Wanted: one pin that carries the wheels of a pool robot in two different holders, 120,000 a year, under chlorinated water for its whole life. In the first holder a single wheel with a 7.6 mm hub runs between two legs 8.3 mm apart, which measure 20.9 mm over their outer faces; in the second a central web 5.2 mm wide carries one such wheel on each side. Both holders have 3.92 mm holes in plastic, the wheels are bored 4.3 mm, up to 50 N acts on each pin, and nothing may reach further than 15 mm from the holder's middle.

One pin for both holders means one tool and one stock item. Stainless 316 stands the chlorine, and at 120,000 a year the pin is headed from wire in two blows, with its groove rolled rather than cut.

The shank is 4 mm: tight in the 3.92 mm holes, with 0.3 mm of play in the wheels. In the first holder 50 N at mid-span gives 50 × 8.3 / 4 = 104 N mm, or 17 MPa; the overhung wheels of the second give about the same.

The head, 7 × 1.6 mm, cannot pass a wheel's bore. At the other end a groove of 3.2 mm takes a standard DIN 6799 clip. It starts 21.2 mm below the head, which leaves 0.3 mm over the first holder and 0.8 mm over the second's web and two hubs, 20.4 mm. The shank is 24 mm long, so 2.1 mm of metal stands behind the groove, and a 0.4 mm chamfer leads the pin in.

The model, in build123d:

```python
"""Axle. The head bears on z = 0; the shank points to -z."""

from build123d import *

SUB = Mode.SUBTRACT
BASE = (Align.CENTER, Align.CENTER, Align.MIN)
AXLE_D = 4
AXLE_GRIP = 21.2
AXLE_L, AXLE_HEAD, AXLE_EDGE, AXLE_POINT = 24, (7, 1.6), 0.6, 0.4
CLIP_GROOVE = (3.2, 0.65)


def level(z):
    return Plane.XY.offset(z)


with BuildPart() as axle:
    with Locations((0, 0, -AXLE_L)):
        Cylinder(AXLE_D / 2, AXLE_L, align=BASE)
    Cylinder(AXLE_HEAD[0] / 2, AXLE_HEAD[1], align=BASE)
    fillet(edges().filter_by(GeomType.CIRCLE).sort_by(Axis.Z)[-1], AXLE_EDGE)
    chamfer(edges().filter_by(GeomType.CIRCLE).sort_by(Axis.Z)[0], AXLE_POINT)
    with BuildSketch(level(-AXLE_GRIP - CLIP_GROOVE[1])):
        Circle(AXLE_D)
        Circle(CLIP_GROOVE[0] / 2, mode=SUB)
    extrude(amount=CLIP_GROOVE[1], mode=SUB)

result = axle.part
```
